We need the column that joins pelvis and shoulders in a standing show figure, 60 a year. Take the centre of its lower end as datum.

- Below: a flat 12 mm steel plate, with a 9 mm vent hole on the column's axis.
- Above: the flat underside of a steel shoulder beam, 414 mm up.
- In front: an electronics tray that seats on a flat 15 mm ahead of the axis. Its two M4 screws are at heights 213 and 399 mm.
- Behind: the back cover's posts seat 15 mm behind the axis, with M4 screws at 236 and 399 mm.

It carries about 20 kg of torso, arms and head. The worst case is a visitor's push of 107 N in any direction, 526 mm above the datum. The hall is dry. Both ends stay joined for life.

The two seats are flat, parallel and 30 mm apart, so a 30 mm square tube gives both without added pads. A round tube would need a saddle at every screw.

The push bends the foot with 107 N × 0.526 m = 56 N m. A 4 mm wall gives (30⁴ − 22⁴) / (6 × 30) = 3,200 mm³, or about 2,900 with the rounded corners, so the stress is 19 MPa for a push square to a face. A push across the corners, whose rounding lies 19.1 mm from the axis instead of 15, gives 24.5 MPa. Both are far below the yield of S235. The wall is set by the threads: 4 mm holds 5.7 turns of M4, so the screws need no nuts or inserts inside a closed tube.

The tube is sawn square to 414 mm. Each of the four holes is drilled and tapped through one wall only, two in front and two behind. Mild steel welds to both neighbours. Powder coating follows the welding, with the threads masked, and the plate's vent hole keeps the tube from being sealed.

CAD program (FreeCAD, mm):

```python
"""Spine."""

import FreeCAD as App
import Part
from FreeCAD import Vector

LEG_TOP = 870
HIP_T = 12
PELVIS_Z = LEG_TOP + HIP_T
SPINE = 30
SPINE_WALL = 4
SPINE_Z = PELVIS_Z + HIP_T
BEAM_Z = 1308
TRAY_SCREWS, BACK_SCREWS = (1107, 1293), (1130, 1293)


def rounded_bar(width, radius, height):
    """Square bar along z with rounded corners."""
    bar = Part.makeBox(width, width, height, Vector(-width / 2, -width / 2, 0))
    return bar.makeFillet(radius, [e for e in bar.Edges if e.BoundBox.ZLength > height / 2])


def along_y(d, length, heights, way=1):
    """Cylinders along y from the z axis, one at each height."""
    return [Part.makeCylinder(d / 2, length, Vector(0, 0, z), Vector(0, way, 0)) for z in heights]


length = BEAM_Z - SPINE_Z
spine = rounded_bar(SPINE, SPINE_WALL + 1, length)
spine = spine.cut(rounded_bar(SPINE - 2 * SPINE_WALL, 1, length))
for hole in along_y(4, SPINE, [z - SPINE_Z for z in TRAY_SCREWS], way=-1) + along_y(4, SPINE, [z - SPINE_Z for z in BACK_SCREWS]):
    spine = spine.cut(hole)

result = spine
Part.show(result)
```
